This piece closes the free end of a linear axis and is what the customer sees there; 600 a year are needed. It seats on the end of a base 135 mm wide with sides 42 high, held by M3 screws at 62.5 each side of the centreline, 7 and 37 above the machine bed. Above the base it covers an end block (±57 wide up to 51) and follows a roof with its crown at 75.5, creases at ±28, height 73, and a slope to 66.5 at ±51. An open 26 mm bearing bore at height 37 can centre it; the first 8 mm of that bore are empty. M3 nuts must still enter the base's side slots, 5.8 wide and 4.5 deep at height 17. It must not touch the bed, and carries no load.

Nothing loads this cap and its outline is intricate, so I mould it in ABS. Every opening faces along the pull, so a plain two-plate mould without slides does it, which matters at 600 a year.

It is a shell 10 mm deep with 2 mm walls and 1 degree of draft. The outer face is bowed to a 220 mm radius. Each M3 screw sits in a well with 2 mm of plastic under its head.

A ring 25.7 mm in diameter reaches 2 mm into the bearing bore and centres the cap, so the outline lines up with base and roof. Its wall is 1.2 mm just behind the chamfered tip. Notches 6 mm wide and 7 deep in both flanks let the nuts into the slots; they go 2.5 mm deeper than the slot so that their round corners stay out of the way. The lower edge ends 0.6 mm above the bed.

The part in FreeCAD (millimetres):

```python
"""End cap."""

import math
import FreeCAD as App
import Part
from FreeCAD import Vector

CLEARANCE = {3: 3.4, 4: 4.5, 5: 5.5, 6: 6.6}
COUNTERBORE = {3: 6.2, 4: 7.5, 5: 9, 6: 11}
LEAD_IN = 0.5  # chamfer at bores and spigots
WIDTH = 135
CAP_T = 10
AXIS_Z = 37  # the bearing bore's axis
END_LIFT = 0.6  # the cap stays so far above the machine bed, so that only the base seats on it
WALL_Z = 42
TSLOT_Z = 17
TSLOT_DEEP = 4.5
END_SCREWS = [(side * 62.5, z) for side in (-1, 1) for z in (7, 37)]
END_SCREW_GRIP = 2
COVER_W = 102
CROWN_Z = 75.5
CREASE = (28, 73)
EAVES_Z = 66.5
SHOULDER_Y, SHOULDER_Z = 57, 51
NECK_Y = 50
INNER_R, OUTER_R = 2.5, 2
NOTCH_W, NOTCH_DEEP = 6, TSLOT_DEEP + INNER_R  # lets ISO 4032 M3 nuts into the T-slots: its round corners lie behind them
CAP_FACE_R, CAP_FACE_Z = 220, 20  # its face is bowed about this height
CAP_EDGE_R = 1.5
CAP_WALL, CAP_DRAFT, CAP_ROOT_R = 2, 1, 0.6
CAP_BOSS = 4.6  # half the width of a screw boss
CAP_SPIGOT_D, CAP_SPIGOT_WALL, CAP_SPIGOT_L = 25.7, 1.2, 2


def arched_edges(half, radii, crown_z, deep=0):
    """The edges of a symmetric outline, drafted inwards at x = -deep.

    half has the corners (y, z) of one side from the bottom up, radii their radii; an arc over the crown closes it.
    """
    inset = deep * math.tan(math.radians(CAP_DRAFT))
    points = [Vector(-deep, -y, z) for y, z in reversed(half)] + [Vector(-deep, y, z) for y, z in half]
    slope = 2 * math.atan((crown_z - half[-1][1]) / half[-1][0])  # of the arc at its ends
    ways = [Vector(0, -math.cos(slope), -math.sin(slope))]
    ways += [(b - a).normalize() for a, b in zip(points, points[1:])]
    ways.append(Vector(0, -math.cos(slope), math.sin(slope)))
    edges = []
    first = start = None
    for point, r, way, onward in zip(points, radii[::-1] + radii, ways, ways[1:]):
        n, m = Vector(1, 0, 0).cross(way), Vector(1, 0, 0).cross(onward)
        corner = point + (n + m) * (inset / (1 + n.dot(m)))
        arrive = leave = corner
        if r:
            r += -inset if way.cross(onward).x > 0 else inset
            turn = way.getAngle(onward) / 2
            arrive = corner - way * (r * math.tan(turn))
            leave = corner + onward * (r * math.tan(turn))
        if start is None:
            first = corner
        else:
            edges.append(Part.makeLine(start, arrive))
        if r:
            middle = corner + (onward - way).normalize() * (r / math.cos(turn) - r)
            edges.append(Part.Arc(arrive, middle, leave).toShape())
        start = leave
    edges.append(Part.Arc(start, Vector(-deep, 0, crown_z - inset), first).toShape())
    return edges


def drafted(half, radii, crown_z, deep):
    """A solid from the outline at x = 0 towards -x, narrowing by the draft."""
    base, end = arched_edges(half, radii, crown_z), arched_edges(half, radii, crown_z, deep)
    faces = [Part.Face(Part.Wire(base)), Part.Face(Part.Wire(end))]
    for a, b in zip(base[:-1], end[:-1]):
        (a1, a2), (b1, b2) = [[v.Point for v in edge.Vertexes] for edge in (a, b)]
        if isinstance(a.Curve, Part.Circle):
            angle = math.degrees(a.LastParameter - a.FirstParameter)
            faces += Part.makeLine(a1, b1).revolve(a.Curve.Center, a.Curve.Axis, angle).Faces
        else:
            faces.append(Part.Face(Part.makePolygon([a1, a2, b2, b1, a1])))
    faces += Part.makeRuledSurface(base[-1], end[-1]).Faces
    solid = Part.Solid(Part.Shell(faces))
    if solid.Volume < 0:
        solid.reverse()
    return solid


def bowed_face(shape):
    """The largest cylindrical face."""
    return max((f for f in shape.Faces if isinstance(f.Surface, Part.Cylinder)), key=lambda f: f.Area)


def roof_z(y):
    """Height of the cover's slope between crease and eaves."""
    return CREASE[1] + (EAVES_Z - CREASE[1]) * (y - CREASE[0]) / (COVER_W / 2 - CREASE[0])


def end_outline():
    """The cap's outline: base, shoulders and the cover's arch."""
    side = WIDTH / 2
    notch = [(side, TSLOT_Z - NOTCH_W / 2), (side - NOTCH_DEEP, TSLOT_Z - NOTCH_W / 2), (side - NOTCH_DEEP, TSLOT_Z + NOTCH_W / 2), (side, TSLOT_Z + NOTCH_W / 2)]
    steps = [(side, WALL_Z), (SHOULDER_Y, WALL_Z), (SHOULDER_Y, SHOULDER_Z), (NECK_Y, SHOULDER_Z), (NECK_Y, roof_z(NECK_Y))]
    radii = [OUTER_R, 0, INNER_R, INNER_R, 0, OUTER_R, INNER_R, OUTER_R, INNER_R, OUTER_R, 0]
    return [(side, END_LIFT), *notch, *steps, CREASE], radii, CROWN_Z


def cap_bow(inside=0):
    """What lies behind the cap's bowed face, or so far inside it."""
    return Part.makeCylinder(CAP_FACE_R - inside, 2 * WIDTH, Vector(CAP_FACE_R - CAP_T, -WIDTH, CAP_FACE_Z), Vector(0, 1, 0))


def cap_outside():
    """The end cap as its mould's cavity forms it; it seats on x = 0."""
    cap = drafted(*end_outline(), CAP_T + 1).common(cap_bow())
    cap = cap.makeFillet(CAP_EDGE_R, bowed_face(cap).Edges)
    r = COUNTERBORE[3] / 2
    for y, z in END_SCREWS:
        seat = Vector(-END_SCREW_GRIP, y, z)
        cap = cap.cut(Part.makeCone(r, r + CAP_T * math.tan(math.radians(CAP_DRAFT)), CAP_T, seat, Vector(-1, 0, 0)))
        cap = cap.cut(Part.makeCylinder(CLEARANCE[3] / 2, END_SCREW_GRIP, seat, Vector(1, 0, 0)))
    return cap


w, boss = CAP_WALL, END_SCREWS[-1][0] - CAP_BOSS
over, high = TSLOT_Z + NOTCH_W / 2 + w, END_SCREWS[1][1] - CAP_BOSS
half = [(boss, END_LIFT + w), (boss, over), (WIDTH / 2 - w, over), (WIDTH / 2 - w, high), (boss, high), (boss, WALL_Z - w),
        (SHOULDER_Y - w, WALL_Z - w), (SHOULDER_Y - w, SHOULDER_Z - w), (NECK_Y - w, SHOULDER_Z - w), (NECK_Y - w, roof_z(NECK_Y - w) - w), (CREASE[0], CREASE[1] - w)]
hollow = drafted(half, [w / 2] * (len(half) - 1) + [0], CROWN_Z - w, CAP_T).common(cap_bow(w))
hollow = hollow.makeFillet(CAP_ROOT_R, bowed_face(hollow).Edges)

# centres the cap in the floating bearing's bore
r, lean = CAP_SPIGOT_D / 2, (CAP_T + CAP_SPIGOT_L) * math.tan(math.radians(CAP_DRAFT / 2))
profile = [(-CAP_T, r - CAP_SPIGOT_WALL - lean), (CAP_SPIGOT_L, r - CAP_SPIGOT_WALL), (CAP_SPIGOT_L, r - LEAD_IN), (CAP_SPIGOT_L - LEAD_IN, r), (-CAP_T, r + lean)]
ring = Part.Face(Part.makePolygon([Vector(x, y, AXIS_Z) for x, y in profile + profile[:1]]))
spigot = ring.revolve(Vector(0, 0, AXIS_Z), Vector(1, 0, 0), 360).common(cap_bow(w / 2))

cap = cap_outside().cut(hollow).fuse(spigot)
floors = [f for f in cap.Faces if isinstance(f.Surface, Part.Cylinder) and abs(f.Surface.Radius - (CAP_FACE_R - w)) < 0.01]
roots = [e for f in floors for e in f.Edges if math.hypot(e.CenterOfMass.y, e.CenterOfMass.z - AXIS_Z) < CAP_SPIGOT_D / 2 + 1]
result = cap.makeFillet(CAP_ROOT_R, roots)
Part.show(result)
```
